When somebody hits the stop button on a robot's front panel, the panel's loose lower edge must not be pushed in; allow 100 N. The rest backs that edge. Take the base plate's top and the skirt's inner face as datums. The skirt is 2 mm steel, ends 35 mm up, and can carry the rest; it comes off together with it. The plastic panel starts just above the skirt, and its inner face lies 3 mm further in than the skirt's, leaning inward by 3°. It is lowered into place from above. The button's nut comes down to 42.5 mm. There is one rest behind each of the two button groups, so 1,600 a year.

The rest is a finger of 3 mm DC01, laser cut, welded on edge inside the skirt and coated with it. Its foot is 20 mm deep and stands on the base plate, which keeps the finger from tipping.

Just under the skirt's upper edge the finger steps in by 3.9 mm. That leaves 0.6 to 0.9 mm behind the panel, enough to lower it freely and little enough to stop it early. The tip is 41.5 mm up, about 6 mm above the panel's lower edge and 1 mm under the button's nut. Its front corner is bevelled to lead the panel in.

At the step the finger is still 9.7 mm deep. A push of 100 N at the tip, 8.5 mm higher, bends it with only 18 MPa.

CAD program (CadQuery, mm):

```python
"""Panel rest, lying flat: x is inward from the skirt's inner face, y is up from the base plate's top."""

import cadquery as cq

SKIRT_T = 2
SKIRT_Z1 = 70
REST_L = 20
REST_T = 3
REST_TOP = 76.5
REST_PLAY = 0.9
WALL = 3
SEAT_DEPTH = 2
BASE_TOP = 35

depth = WALL + SEAT_DEPTH

step, ledge, top = depth - SKIRT_T + REST_PLAY, SKIRT_Z1 - BASE_TOP - 2, REST_TOP - BASE_TOP

result = (
    cq.Workplane("XY")
    .polyline([
        (0, 0),
        (REST_L, 0),
        (step + 8, top),
        (step + 1, top),
        (step, top - 2),
        (step, ledge),
        (0, ledge - step),
    ])
    .close()
    .extrude(REST_T)
    .edges("|Z").edges(">Y").edges(">X")
    .fillet(2)
)
```
